At each end of a gantry's moving beam, a part links the side guide's carriage to the two plates that grip the beam. Two per gantry make 1,000 a year.

Datum: the middle of the carriage's upright face, in mm.
- Carriage: 20 high and 39.9 long, with M3 threads 3 deep at ±8 along and ±7.5 in height.
- Plates: level faces at heights +14 and −14. Each has two M3 countersunk holes, ±14 along, 2 in front of the carriage's face.
- A turning wheel comes within 5.5 of the carriage's face, so nothing may stand out further than that, screw heads included.
- Loads: 31 N square to the face, 10 N down, and up to 2 N m about the upright axis.
- The plates must not slip in height on the carriage.
- Air up to 60 °C.

The wheel leaves 5.5 mm, so the wall is 4.5 thick and keeps 1 mm clear. It is 37 long and 28 high, to fill the space between the plates. I mill it from 6061, because a bent sheet part wouldn't hold the two edges square and flat.

The plates' screws enter the top and bottom edges. An M3 thread 2 mm from the carriage's face leaves only 0.5 mm of metal on that side. Four lugs, 8 long and 3 deep, thicken the wall where the threads start. They also straddle the carriage with 0.1 mm of play in all, so height doesn't depend on friction under the screws.

The carriage's screws sit in counterbores 2 deep, which hide a low button head and leave 2.5 under it. A 5 mm screw then has 2.5 of thread in the carriage's 3.

The edge holes are drilled and tapped in a jig.

CAD program (build123d, mm):

```python
"""Joint wall. The origin is the middle of the carriage's face: x runs along the carriage (an MGN9H block), y is height, and z points into it. The four lugs straddle the carriage."""

import math
from dataclasses import dataclass
from build123d import *

BEAM = 20  # T-slot profile 20 x 20, slot 6
SIDE_X = 195


@dataclass(frozen=True)
class Guide:
    """A miniature profile rail with its long block."""
    length: float
    wide: float
    high: float
    waist: float
    pitch: float
    holes: int
    sink: float
    top: float  # of the block, above the rail's base
    gap: float
    block_wide: float
    block_long: float
    steel_long: float
    screws: tuple  # the block's M3 pattern, along and across
    thread: float


MGN9 = Guide(300, 9, 6.5, 7.4, 20, 15, 3.5, 10, 2, 20, 39.9, 29.9, (16, 15), 3)
PLATE = 9
PLATE_THIN = 5
PAD = PLATE - PLATE_THIN
ROOM = BEAM + 2 * PAD  # between an upper and a lower plate
M3_CLEAR = 3.4
M3_CORE = 2.5
WALL_THICK, WALL_LONG, WALL_SCREWS, WALL_SCREW_X = 4.5, 37, 28, 173
WALL_LUG, WALL_LUG_LONG = 3, 8
WALL_PLAY, WALL_BORE, WALL_BORE_DEEP, WALL_THREAD, WALL_DRILL = 0.1, 6.2, 2, 6, 7.5
UP = (Align.CENTER, Align.CENTER, Align.MIN)


def rounded(corners):
    """A face from corners (x, y), or (x, y, radius) where they are round."""
    with BuildSketch(mode=Mode.PRIVATE) as sketch:
        with BuildLine():
            Polyline(*[c[:2] for c in corners], close=True)
        make_face()
        for x, y, radius in (c for c in corners if len(c) > 2):
            fillet(sketch.vertices().sort_by_distance((x, y, 0))[0], radius)
    face = sketch.face()
    return face if face.normal_at().Z > 0 else -face


def box_corners(x0, y0, x1, y1, radius):
    return [(x0, y0, radius), (x1, y0, radius), (x1, y1, radius), (x0, y1, radius)]


def square(along, across):
    return [(i * along / 2, j * across / 2) for i in (-1, 1) for j in (-1, 1)]


BLOCK_X = SIDE_X - BEAM / 2 - MGN9.top  # face of a Y block
WALL_OUTLINE = box_corners(-WALL_LONG / 2, -ROOM / 2, WALL_LONG / 2, ROOM / 2, 0.5)
WALL_THREAD_Z = WALL_SCREW_X - BLOCK_X

with BuildPart() as wall:
    with BuildSketch(Plane.XY.offset(-WALL_THICK)):
        add(rounded(WALL_OUTLINE))
    extrude(amount=WALL_THICK + WALL_LUG)
    Box(WALL_LONG, MGN9.block_wide + WALL_PLAY, WALL_LUG, align=UP, mode=Mode.SUBTRACT)
    Box(WALL_LONG - 2 * WALL_LUG_LONG, ROOM, WALL_LUG, align=UP, mode=Mode.SUBTRACT)
    with Locations(*[Location((x, y, -WALL_THICK), (180, 0, 0)) for x, y in square(*MGN9.screws)]):
        CounterBoreHole(M3_CLEAR / 2, WALL_BORE / 2, WALL_BORE_DEEP, WALL_THICK)
    with Locations(*[Location((x, y, WALL_THREAD_Z), (math.copysign(90, -y), 0, 0)) for x, y in square(WALL_SCREWS, ROOM)]):
        CounterBoreHole(M3_CORE / 2, 3 / 2, WALL_THREAD, WALL_DRILL)

result = wall.part
```
